This cap closes the outer side of a toy's free-running rear wheel, which should look like a ball. Datum: the wheel's axis at the middle of the tyre; z outwards.

- The hub is of ABS and ends in a ring, 30.2 mm across outside, that reaches z 3.5.
- The tyre is 15.4 mm wide and 40 mm across. Half of its width sits on this part, stretched over a seat 32.2 mm across, and must not slip off outwards.
- A screw holds the wheel. Its 4.4 mm head ends at z 4.3, over a 10 mm washer that is in one piece with it. A screwdriver with a 4.5 mm shank must reach it after assembly, but the screw must not come out.
- A child may pull the wheel outwards with 70 N.
- 200,000 are needed a year.

The tyre has to be trapped after it is stretched on, so the cap goes on last and is cemented to the hub's ring. The overlap is 95 mm round and 3.2 mm long, so 70 N shears it with only 0.2 MPa. That suggests ABS and solvent cement.

The skirt carries the outer half of the tyre's seat, and a rim 34.8 mm across holds the tyre's edge. From there the outside follows a sphere of 20 mm radius, the tyre's own, to z 17.8. The wall is 1.6 mm.

A 5.3 mm hole through the tip admits the screwdriver and stops the washer. A tube round the hole runs down to z 6.1 and guides the blade to the screw. Dome, skirt and tube all lie along the axis, so the mould opens straight, without slides.

CAD program (build123d, mm):

```python
"""Rear dome."""

import math
from build123d import *

LEG_WALL = 1.6
DRAFT = 1.0
TYRE_W = 15.4
RIM_R = 17.4
SEAT_R = 16.2
DOME_TIP = 17.8
DOME_HOLE = 5.3
DOWN = (0, 0, -1)
CUT = Mode.SUBTRACT


def slope(degrees):
    return math.tan(math.radians(degrees))


def peg(at, way, d, length, draft=DRAFT):
    """A round boss or hole, d across at its start; it narrows by the draft, or widens if that is negative."""
    plane = Plane(at, z_dir=way)
    return Solid.make_cone(d / 2, d / 2 - length * slope(draft), length, plane) if draft else Solid.make_cylinder(d / 2, length, plane)


def dome_radius():
    rise = DOME_TIP - TYRE_W / 2
    return (RIM_R ** 2 + rise ** 2) / (2 * rise)


def make_front_dome():
    edge, lap, radius = TYRE_W / 2, SEAT_R - 1, dome_radius()
    inner = (lap - 1, DOME_TIP - radius + math.sqrt((radius - LEG_WALL) ** 2 - (lap - 1) ** 2))
    with BuildPart() as dome:
        with BuildSketch(Plane.XZ):
            with BuildLine():
                RadiusArc((0, DOME_TIP), (RIM_R, edge), radius)
                Polyline((RIM_R, edge), (SEAT_R, edge), (SEAT_R - 0.1, 0), (lap - 0.03, 0), (lap - 0.08, 3.7), (lap - 0.9, 3.7), inner)
                RadiusArc((0, DOME_TIP - LEG_WALL), inner, radius - LEG_WALL)
                Line((0, DOME_TIP - LEG_WALL), (0, DOME_TIP))
            make_face()
        revolve(axis=Axis.Z)
    return dome.part


with BuildPart() as dome:
    add(make_front_dome())
    add(peg((0, 0, DOME_TIP - 1.2), DOWN, DOME_HOLE + 2.4, 10.5, 0.6))
    add(peg((0, 0, DOME_TIP), DOWN, DOME_HOLE, 13, 0.6), mode=CUT)

result = dome.part
```
